A spray drone's flight controller sits above its power board, inside a closed bay in the middle of the body. This part carries it.

- Controller: 35 × 60 × 20 mm, 0.1 kg, held by cable ties, long side fore and aft
- Stands on four M3 spacers, 25 mm tall and 5 mm across flats, at x = ±22, y = ±28 mm from the centre; M3 button-head screws (5.7 mm heads) enter from above
- Bay: 152 mm across; sockets on the board around the part must stay reachable
- Landing shock of 2 g; damp air with traces of spray chemicals
- 4,000 a year

The load is tiny: 0.1 kg at 2 g is 2 N. A flat sheet on four spacers is enough, so I laser cut it from 1.5 mm 5052 aluminium, which needs no die. Tumbling takes the edges off that would cut cable ties, and black anodising protects it from the damp.

The outline is 56 × 80 mm with 6 mm corners. That leaves 3 mm of metal outside each screw head and a full seat for the controller, while the board's edges stay open to the hand. The four holes are 3.4 mm.

Between the holes on each side runs a slot of 24 × 4 mm for ties. The slots' inner edges are 40 mm apart, just wider than the controller, so the ties pull almost straight down. The screw heads leave 38 mm between them, and the controller lies flat on the sheet.

The model, in OpenSCAD:

```openscad
// Controller plate.

$fn = 96;

CLEAR_3 = 3.4;  // clearance hole
BOARD_HOLE = [22, 28];
SHELF_SIZE = [56, 80];
SHELF_T = 1.5;
SHELF_R = 6;
SLOT = [4, 24];

module corners(x, y) {
    for (s = [[1, 1], [-1, 1], [-1, -1], [1, -1]])
        translate([s[0] * x, s[1] * y])
            children();
}

module slot(width, length) {
    hull()
        for (s = [-1, 1])
            translate([0, s * (length - width) / 2])
                circle(d = width);
}

module shelf() {
    linear_extrude(SHELF_T)
        difference() {
            offset(r = SHELF_R)
                square([SHELF_SIZE[0] - 2 * SHELF_R, SHELF_SIZE[1] - 2 * SHELF_R], center = true);
            corners(BOARD_HOLE[0], BOARD_HOLE[1])
                circle(d = CLEAR_3);
            for (s = [-1, 1])  // for cable ties
                translate([s * BOARD_HOLE[0], 0])
                    slot(SLOT[0], SLOT[1]);
        }
}

shelf();
```
